- Rear half of a cover round the pivot unit of a gait trainer's leg carrier. Datum: the joint plane with the front half, at mid-height.
- The front half's rim is 176 mm wide and 865 high, with 40 mm corners.
- Inside, steel plates 58 mm apart over their outer faces reach 70 mm back. Amplifiers and cables reach 78 mm to each side, within 50 mm of the joint plane.
- Two M5 threaded posts end 92 mm behind the plane, on the centre line, 252.5 mm below and 177.5 above the datum.
- Two bars, 60 mm high and reaching 20 mm behind the plane, enter from the right, seen from behind, 327.5 below and 102.5 above. Cables lie on the lower one, up to 25 mm high.
- Knocks and wiping only. 60 a year.

It's a deep, rounded shell with no load, and sixty a year won't pay for an injection mould. So it is vacuum-formed from 3 mm ABS over a plug, then trimmed and drilled in a jig. Plain ABS won't do: it burns on once lit, and the shell closes round amplifiers that give 20 A each at 48 V. So the sheet is a flame-retardant grade, rated UL 94 V-0 down to 1.5 mm and not just at 3, for the sides come out about that thin. The front half closes round the same amplifiers, and its designer is asked to use the same sheet.

Forming sets the shape. The sides have 3° of draft, the rim's corners are 40 mm and the outer edge is rounded to 26 mm, so the sheet doesn't thin too much at the corners. Only the back face keeps the 3 mm that the program draws all over. Clamped at the rim, the sheet would have to grow from 0.15 to 0.31 m². The flat of the back, 0.09 m², chills on the plug first and stays thick, so the other 0.06 m² would make 0.22 m² of edge and sides, only 0.8 mm thick. So the sheet is clamped 50 mm outside the rim all round. Then 0.17 m² makes the edge, the sides and 0.12 m² of border, which is trimmed off, and the sides come out near 1.5 mm. They carry nothing, but they give under a hard knock. The shell is 95 mm deep. Less the wall, that puts its inside on the two posts at 92 mm, and two screws hold it with no visible frame.

The rim is trimmed 0.3 mm short of the joint plane, so the two halves don't fight each other. Notches 24 mm deep let the bars in with 4 mm to spare. The lower notch runs on to 60 mm above the bar's middle, to clear the cables.

CAD program (OpenSCAD, mm):

```openscad
/*
Rear housing. The origin is the brief's datum; Z points back, Y up, and the bars come in from +X.

GATE_BAR_ZS, HOUSING_ZS and GATE_WEB_ZS are heights above the floor.

Formed from 3 mm ABS sheet, UL 94 V-0 down to 1.5 mm, clamped 50 mm outside the rim; that border is trimmed off.
*/

$fn = 180;

eps = 0.01;
CLEARANCE_5 = 5.5;
SEAM_GAP = 0.3;
GATE_BAR_ZS = [700, 1130];
HOUSING_HALF = 88;
HOUSING_DEEP = 95;
HOUSING_ZS = [595, 1460];
HOUSING_WALL = 3;
GATE_WEB_ZS = [775, 1205];

HOUSING_MID = (HOUSING_ZS[0] + HOUSING_ZS[1]) / 2;
HOUSING_NOTCH = 24;
NOTCH_HIGHS = [60, 34];  // the loom lies on the lower bar


// Leaves a gap to the shell that lies against this one.
module trim_rim() {
    translate([-500, -500, SEAM_GAP - 100])
        cube([1000, 1000, 100]);
}

// A formed tray's body on z = 0, with draft and a round top edge. With a wall, the room inside, which runs on below the rim.
module tray(w, h, corner, depth, edge, wall = 0, draft = 3) {
    below = wall > 0 ? 10 : 0;
    grow = below * tan(draft) - wall;
    top = depth - wall;
    r = edge - wall;
    arc_x = corner - wall - (top - r) * tan(draft) - r / cos(draft);
    steps = 30;
    profile = concat(
        [[0, -below], [corner + grow, -below]],
        [for (i = [0 : steps])
            let (a = draft + (90 - draft) * i / steps)
            [arc_x + r * cos(a), top - r + r * sin(a)]],
        [[0, top]]
    );

    hull()
        for (x = [-1, 1], y = [-1, 1])
            translate([x * (w / 2 - corner), y * (h / 2 - corner), 0])
                rotate_extrude()
                    polygon(profile);
}

module housing_body(wall = 0) {
    tray(2 * HOUSING_HALF, HOUSING_ZS[1] - HOUSING_ZS[0], 40, HOUSING_DEEP, 26, wall);
}

module housing_notches() {
    for (i = [0 : len(GATE_BAR_ZS) - 1])
        translate([60, GATE_BAR_ZS[i] - HOUSING_MID - 34, -1])
            cube([50, 34 + NOTCH_HIGHS[i], HOUSING_NOTCH + 1]);
}

module housing_shell() {
    difference() {
        housing_body();
        housing_body(HOUSING_WALL);
        trim_rim();
        housing_notches();
        for (z = GATE_WEB_ZS)
            translate([0, z - HOUSING_MID, HOUSING_DEEP - HOUSING_WALL - eps])
                cylinder(d = CLEARANCE_5, h = HOUSING_WALL + 2 * eps);
    }
}

housing_shell();
```
